People near a robot must see from any side that it is live. Lamps inside the tool head shine out through six windows, each 18 mm wide and 5.5 mm high. The part wanted covers these windows and spreads their turquoise light.

- It sits between two flat aluminium faces, 5.5 mm apart and 78 mm across.
- Six lugs between the windows, lying on a 74.8 mm circle, centre it from inside.
- Screws draw the two faces together along the axis until metal meets metal, so the part must not hold them apart.
- It must keep out splashes and coolant mist, with no other seal at this place.
- It may stand out from the head by up to 4 mm, and should be harmless if it touches a hand.
- 800 are needed each year.

Spreading light and sealing can be one job if the ring is soft and lets light through. A hard plastic ring would need two gaskets. I mould it in turquoise liquid silicone, in one piece.

The bore is 75 mm, so it slips over the lugs with 0.1 mm of room all round. The outside is a half round of 2.75 mm radius that reaches 83 mm. It stands 2.5 mm out of the head, so it also shows when seen along the axis, and it has no edge.

The body is 5.5 mm high, the same as the gap. Only a narrow lip near the bore rises 0.5 mm on each face. The screws press these two lips flat, which seals both faces with little force and still lets the metal parts meet.

The part in CadQuery (millimetres):

```python
"""Light ring."""

import cadquery as cq


class Ring:
    """A round part by its bore, its outside diameter and its height without lips."""

    def __init__(self, bore, d, width):
        self.bore = bore
        self.d = d
        self.width = width


LIGHT = Ring(75, 83, 5.5)
LIGHT_LIP = 0.5  # on each face of the silicone ring, squeezed flat by the head's two aluminium faces

half, r = LIGHT.width / 2, LIGHT.d / 2

ring = (
    cq.Workplane("XZ")
    .moveTo(r - half, -half)
    .lineTo(r - half - 0.1, -half - LIGHT_LIP)
    .lineTo(LIGHT.bore / 2 + 0.1, -half - LIGHT_LIP)
    .lineTo(LIGHT.bore / 2, 0)
    .lineTo(LIGHT.bore / 2 + 0.1, half + LIGHT_LIP)
    .lineTo(r - half - 0.1, half + LIGHT_LIP)
    .lineTo(r - half, half)
    .threePointArc((r, 0), (r - half, -half))
    .close()
    .revolve(360, (0, 0, 0), (0, 1, 0))
)

result = ring
```
